Spray must be kept out where a cast gearbox hood stands on the flat back of a plastic instrument case on a motorcycle. Measured from the centre of a 14 mm hole in the case, the hood's rim is 21 mm wide and runs from 21 mm below to 23 mm above; its side walls are up to 2.5 mm thick. The hood is screwed to a frame inside the case, which holds the rim 1.4 mm clear of the case, and the seal fills that gap. A 7.6 mm boss and gears turning above it occupy the hole's centre. The hood is lowered on at a slant, so the seal must already be held in place. One per cluster, 20,000 a year.

The rim never touches the case, so the seal has to be soft and thicker than the gap. Foam 2 mm thick, closed to 1.4 mm, is squeezed by 30%, which seals without pushing hard on the case. The foam must be closed-cell: open-cell foam squeezed so little lets water through.

It is cut from sheet by a steel-rule die, and its self-adhesive back holds it on the case while the hood comes down.

The outline is 25 x 47.5 mm, so foam shows about 1 to 2 mm outside the rim and takes up errors of placing. The window is 14 x 34 mm. It clears the boss and leaves 1 mm of foam inside each side wall. The narrowest web is 5.5 mm, wide enough to cut and handle without tearing. The top corners are rounded to follow the hood.

CAD program (CadQuery, mm):

```python
"""Hood gasket."""

import cadquery as cq

PAD_T = 2

PAD = [(-12.5, -22.5), (12.5, -22.5), (12.5, 25), (-12.5, 25)]
PAD_WINDOW = [(-7, -17), (7, -17), (7, 17), (-7, 17)]

pad = (
    cq.Workplane("XY")
    .polyline(PAD)
    .close()
    .extrude(PAD_T)
    .edges("|Z and <Y")
    .fillet(2)
    .edges("|Z and >Y")
    .fillet(6)
)

window = (
    cq.Workplane("XY")
    .polyline(PAD_WINDOW)
    .close()
    .extrude(PAD_T)
    .edges("|Z and <Y")
    .fillet(1)
    .edges("|Z and >Y")
    .fillet(6.5)
)

result = pad.cut(window)
```
